A tag reader under the nose of a tugger AGV must look down at the floor from 35 mm. It is a box 80 × 80 × 36 mm of 240 g, with two through holes for M4, 30 mm to either side of its centre. This part holds it by its top face, 46.5 mm below a steel floor plate. The plate has two M4 threads 69 mm behind the reader's centre, also 30 mm to either side. The reader's lead leaves at the front and rises through a hole 65 mm ahead of its centre. Swivelling casters leave 110 mm of width. Dust and damp mopping reach it. Yearly quantity: 200.

Reader and fixing points differ by 46.5 mm in height and 69 mm in length, which a Z-shaped strip with two bends spans directly. I cut it 80 mm wide, like the reader, from 3.04 mm aluminium 5052-H32. This alloy bends well and needs no coating against damp, so the piece is finished after cutting, tumbling and bending.

The upright stands 7 mm behind the reader. The shelf reaches only 25 mm ahead of the reader's centre, leaving the front open for the lead. Two pressed-in M4 nuts on the shelf take long screws through the reader from below, so it can be changed without removing the bracket. The foot has 4.5 mm holes for the floor plate's threads. With 240 g to carry, the thickness serves knocks and the nuts' grip rather than weight.

The model, in CadQuery:

```python
"""Reader bracket, drawn in its place on the vehicle: z = 0 is the ground, the front is toward -Y, and the reader's centre lies at x = 0, y = 205."""

import cadquery as cq

T_WALL = 3.04
T_PAD = 9.53
CLEAR = {3: 3.4, 4: 4.5, 5: 5.5, 6: 6.6, 8: 9}  # clearance holes, ISO 273
CLINCH = {3: (4.2, 6.3, 1.5), 4: (5.4, 7.9, 2)}  # self-clinching nuts: shank, body, height
SKIRT = 35
CASTER_H = 108
FLOOR_Z = CASTER_H + T_PAD  # underside of the nose floor
READER_Y = 205
READER = (80, 80, 36)
READER_HOLES = 60
READER_FOOT_Y = 274
BOTH = (-1, 1)


def bend(body, inner, outer, t, r):
    """Round a bend of the sheet, r inside and r + t outside; the corners are (y, z)."""
    for corner, radius in ((inner, r), (outer, r + t)):
        body = body.edges(cq.selectors.NearestToPointSelector((0, *corner))).fillet(radius)
    return body


READER_FOOT_SCREWS = [(s * READER_HOLES / 2, READER_FOOT_Y) for s in BOTH]
READER_SCREWS = [(s * READER_HOLES / 2, READER_Y) for s in BOTH]

low, back = SKIRT + READER[2], READER_Y + READER[1] / 2 + 10
part = (
    cq.Workplane("YZ", origin=(-READER[0] / 2, 0, 0))
    .polyline([
        (READER_Y - 25, low),
        (back, low),
        (back, FLOOR_Z - T_WALL),
        (READER_FOOT_Y + 10, FLOOR_Z - T_WALL),
        (READER_FOOT_Y + 10, FLOOR_Z),
        (back - T_WALL, FLOOR_Z),
        (back - T_WALL, low + T_WALL),
        (READER_Y - 25, low + T_WALL),
    ])
    .close()
    .extrude(READER[0])
)
part = bend(part, (back - T_WALL, low + T_WALL), (back, low), T_WALL, T_WALL + 1)
part = bend(part, (back, FLOOR_Z - T_WALL), (back - T_WALL, FLOOR_Z), T_WALL, T_WALL + 1)

top = cq.Workplane("XY", origin=(0, 0, FLOOR_Z))
part = part.copyWorkplane(top).pushPoints(READER_SCREWS).hole(CLINCH[4][0])
part = part.copyWorkplane(top).pushPoints(READER_FOOT_SCREWS).hole(CLEAR[4])

result = part
```
